The shaft of a servomotor leaves its housing through a rubber lip seal, with gearbox oil outside. The seal needs a running surface on the shaft. x runs inward from the shaft's front shoulder; mm.

- Shaft seat: 40.01 across from x = 0, not hardened.
- A ball bearing with a 40 bore is pressed on from the front first; its inner ring starts at x = 16.
- Seal 50 x 80 x 8, from x = 1.5 to 9.5, pushed on from the front as one of the last parts and changed in service.
- A coupling may be drawn up to x = 0.
- Speed 3,000 rpm.
- 5,000 a year.

The bearing has to pass along the 40 mm seat, so the shaft can't have a 50 mm track of its own there. A ring pressed on after the bearing provides it.

The lip rubs at π x 0.05 x 50 = 7.9 m/s, which calls for a hard, finely ground surface. 100Cr6 hardens right through. The sleeve is turned from tube, hardened, and then ground in the bore and on the track.

It is 16 mm long and fills the space from the shoulder to the bearing. A coupling drawn home meets only parts that turn with it.

The bore is 39.97 mm, a press fit of 0.04. At the front the outside starts at 46.5 mm across and rises by 1.75 mm over 3.1 mm of length (29°). The free lip of a 50 mm seal is usually 1 to 1.5 mm smaller than its shaft, so 48.5 to 49 mm across, and a new seal meets the slope. A ramp of only 0.5 mm would start at 49 mm, up to 0.5 mm larger than the lip, which would be dragged over the front edge and could be cut. Both edges of the ramp are rounded to 1 mm, and polished after grinding. The full track begins at x = 3.4, and the lip runs on it at about x = 4.3.

The part in OpenSCAD (millimetres):

```openscad
// Seal sleeve, built about Z: its z is the brief's x.

$fn = 180;

lead_in = 0.5;
front_bearing = [40, 80, 18];  // 6208
front_bearing_at = 16;
seal_d = 50;
seat_grip = 0.01;
sleeve_grip = 0.04;
// a new seal's lip slides up the ramp, whose edges are rounded and polished
sleeve_ramp = 3.1;
sleeve_rise = 1.75;
ramp_r = 1;
arc_steps = 16;

sleeve_bore = front_bearing[0] + seat_grip - sleeve_grip;

r = seal_d / 2;
bore = sleeve_bore / 2;
end = front_bearing_at;

function xy(corner) = [corner[0], corner[1]];
function unit(v) = v / norm(v);

// Points of the arc that rounds an outer corner [x, y, radius]; the corner alone if it is sharp.
// The corners run counterclockwise.
function rounding(before, corner, after) =
    len(corner) == 2 ? [corner] :
    let (
        point = xy(corner),
        a = unit(xy(before) - point),
        b = unit(xy(after) - point),
        opening = acos(a * b) / 2,
        centre = point + unit(a + b) * corner[2] / sin(opening),
        start = atan2(a[0], -a[1]),
        sweep = 180 - 2 * opening
    )
    [for (i = [0 : arc_steps])
        let (angle = start + sweep * i / arc_steps)
        centre + corner[2] * [cos(angle), sin(angle)]];

// A closed outline through corners [x, y] or [x, y, radius].
module outline(corners) {
    n = len(corners);
    polygon([for (k = [0 : n - 1])
        each rounding(corners[(k + n - 1) % n], corners[k], corners[(k + 1) % n])]);
}

module sleeve() {
    // A half section [radius, z], revolved about Z.
    rotate_extrude()
        outline([
            [bore + lead_in, 0],
            [r - sleeve_rise, 0, ramp_r],
            [r, sleeve_ramp, ramp_r],
            [r, end - lead_in],
            [r - lead_in, end],
            [bore + lead_in, end],
            [bore, end - lead_in],
            [bore, lead_in]
        ]);
}

sleeve();
```
